Inside the working head of a laboratory machine, a motor pulls a crossbar down. Two push rods under the crossbar then press disposable sleeves off their holders. A stop on each push rod must end this stroke after 14 mm.

- Datum: the top of the acetal plate through which the push rods pass. At rest the crossbar's underside is at 104 mm.
- Push rod: 5.95 mm across, ending at the crossbar's underside. Its hole in the plate is 6.3 mm.
- Spinning rods stand beside it, their surface about 12 mm from the push rod's axis.
- The motor's screw can press with 420 N if it runs on against the stops. Assume that both share it.
- The stop travels with the crossbar and must not rattle.
- The head works inside a magnet coil, which must not pull on the part.
- 300 a year, two in each machine.

The stop has to fill the height between crossbar and plate, less the stroke: 104 - 14 = 90 mm. A tube on the push rod does this, and the rod keeps it straight.

Its upper end touches the crossbar. When the lower end lands, the force goes straight from crossbar to plate, and the glue on the push rod only keeps the tube from rattling. The 6 mm bore leaves a thin, even glue gap on the 5.95 mm rod.

The outside is 10 mm. Beyond the 6.3 mm hole that leaves a ring of 47 mm² on the acetal plate. Half of 420 N gives 210 / 47 = 4.5 MPa, which acetal bears easily. The tube's edge stays about 7 mm from the spinning rods.

Aluminium is stiff enough to make a definite end stop, and the coil's steady field does not attract it. The part is sawn from 10 x 2 mm tube, reamed to 6 mm from both ends and anodised. Unreamed, the bore of drawn tube can be 0.1 mm too small, and then it does not go over the push rod. Both tubes of a pair should be cut at one setting, so that the crossbar lands level.

CAD program (CadQuery, mm):

```python
"""Yoke stop. z = 0 is its lower end, at rest 14 mm above the acetal plate."""

import cadquery as cq

ROD_L = 220
GEARBOX_Z = 90
DISC = 6
CASE_H = 30
GEARBOX_TOP = GEARBOX_Z + 2 * DISC + CASE_H
STRIP = 14
YOKE_Z = ROD_L + 2 + STRIP

outer = 10
inner = 6
length = YOKE_Z - STRIP - GEARBOX_TOP

result = cq.Workplane("XY").circle(outer / 2).circle(inner / 2).extrude(length)
```
